A gearless underwater motor drives a boat's propeller through this part at 3,000 rpm, with 3.6 N m rated, 9 N m at peak and 350 N of thrust, in sea water behind the seals; the yearly need is 20. Distances run aft from the front of the motor housing: ball bearings 6001 (12 × 28 × 8) sit at 2 to 10 and 132 to 140, a magnet rotor with a 20 mm bore at 16 to 91, and two 12 mm lip seals between 148 and 168. The propeller's hub, bored 12.05, spans 170 to 205 and is driven by a 4 mm cross pin at 174, which is also its only stop ahead, and a self-locking M8 nut with a covering anode holds it, ending by 240.

The aft end runs in sea water, so the shaft is turned from 316 stainless. That steel is soft under a seal lip, so the land is plunge-ground to 11.95 mm and hard-chromed. The chrome is at most 0.015 mm thick, which leaves the land at 11.98 mm, so that the rear bearing still slides over it.

Everything steps down from a 24 mm collar at 91 to 95. The rotor slides on from the front against it and is bonded on a 19.97 mm seat. Bearing, seals and propeller go on from aft.

The journals are 12.01 mm for a light press. Each bearing meets a 16 mm shoulder, so the front one takes thrust ahead and the rear one thrust astern.

The weakest place under torque is the reamed 4 mm pin hole. There, 9 N m on about 240 mm³ of torsion modulus gives 38 MPa. From torque the pin itself sees 750 N on each side, or 60 MPa. It also carries the thrust and the nut's clamp, as the shaft has no shoulder for the hub. A usual 15 N m on the nut would clamp with some 9 kN and load the pin to about 370 MPa, enough to bend or shear it. So the nut is tightened only 2 N m beyond its own drag. The anode jams against the nut and, if driven harder, would press it and the hub onto the pin, so it too gets no more than 2 N m, with threadlocker on its thread and its seat on the nut left bare for the current. The clamp of about 1,250 N and the thrust of 350 N then put 800 N on each side, and with the torque the pin sees about 1,100 N there, or 87 MPa.

The M8 end begins at 202, inside the hub, so the nut clamps the hub before it runs out of thread. The shaft ends at 226.

CAD program (build123d, mm):

```python
"""Shaft."""

from collections import namedtuple
from build123d import *

PITCH = {3: 0.5, 4: 0.7, 5: 0.8, 6: 1, 8: 1.25, 12: 1.75, 16: 1.5, 22: 1.5, 24: 1.5, 40: 1.5, 50: 1.5, 51: 2, 63: 1.5}
STACK = (16, 91)
NOSE_SPIGOT = 10
TAIL_FROM = 132
BEARING_WIDE = 8
SHAFT_D = 12
SEAL_LAND = 11.95
ROTOR_BORE, DRIVE_PIN_AT, DRIVE_PIN, SHAFT_END = 20, 174, (4, 24), 226
PROPELLER_HUB = (170, 205)
DOWN = (Align.CENTER, Align.CENTER, Align.MAX)


def lifted(places, h):
    return [place * Pos(0, 0, h) for place in places]


Holes = namedtuple("Holes", "places d depth tapped sunk", defaults=(False, 0))  # each goes down the z of its place


def pilot_depth(holes):
    return holes.depth + 2 * PITCH[holes.d] * holes.tapped if holes.tapped else holes.depth


def drill(*sets):
    """Cuts sets of holes in the piece in work. Under a thread the tap drill goes two pitches deeper."""
    for holes in sets:
        with Locations(*holes.places):
            Cylinder(holes.d / 2, holes.depth, align=DOWN, mode=Mode.SUBTRACT)
            if holes.tapped:
                Cylinder((holes.d - PITCH[holes.d]) / 2, pilot_depth(holes), align=DOWN, mode=Mode.SUBTRACT)
            if holes.sunk:
                with Locations((0, 0, 1)):
                    Cone(holes.d / 2, holes.sunk / 2 + 1, (holes.sunk - holes.d) / 2 + 1, align=DOWN, mode=Mode.SUBTRACT)


def turned(outline):
    """A half section from (diameter, z) points; a third number is the radius of an arc that ends there."""
    with BuildSketch(Plane.XZ) as half:
        with BuildLine():
            for a, b in zip(outline, [*outline[1:], outline[0][:2]]):
                ends = (a[0] / 2, a[1]), (b[0] / 2, b[1])
                RadiusArc(*ends, b[2]) if len(b) > 2 else Line(*ends)
        make_face()
    return half.sketch


SHAFT_FROM, JOURNAL = NOSE_SPIGOT - BEARING_WIDE, SHAFT_D + 0.01
SHAFT_FORE = [(SHAFT_D - 1, SHAFT_FROM), (JOURNAL, SHAFT_FROM + 0.5), (JOURNAL, NOSE_SPIGOT), (16, NOSE_SPIGOT), (16, STACK[0] - 2), (ROTOR_BORE - 1, STACK[0] - 2), (ROTOR_BORE - 0.03, STACK[0] - 1), (ROTOR_BORE - 0.03, STACK[1]), (24, STACK[1])]
SHAFT_AFT = [(24, STACK[1] + 4), (16, STACK[1] + 8), (16, TAIL_FROM), (JOURNAL, TAIL_FROM), (JOURNAL, TAIL_FROM + BEARING_WIDE + 1), (SEAL_LAND, TAIL_FROM + BEARING_WIDE + 2),
             (SEAL_LAND, PROPELLER_HUB[1] - 6), (SHAFT_D - 2, PROPELLER_HUB[1] - 3), (8, PROPELLER_HUB[1] - 3), (8, SHAFT_END - 1), (6, SHAFT_END)]
DRIVE_PIN_PLACE = Pos(0, 0, DRIVE_PIN_AT) * Rot(-90, 0, 0)
SHAFT_HOLES = [Holes(lifted([DRIVE_PIN_PLACE], SHAFT_D / 2), DRIVE_PIN[0], SHAFT_D)]

with BuildPart() as shaft:
    revolve(turned([(0, SHAFT_FROM), *SHAFT_FORE, *SHAFT_AFT, (0, SHAFT_END)]), Axis.Z)
    drill(*SHAFT_HOLES)

result = shaft.part
```
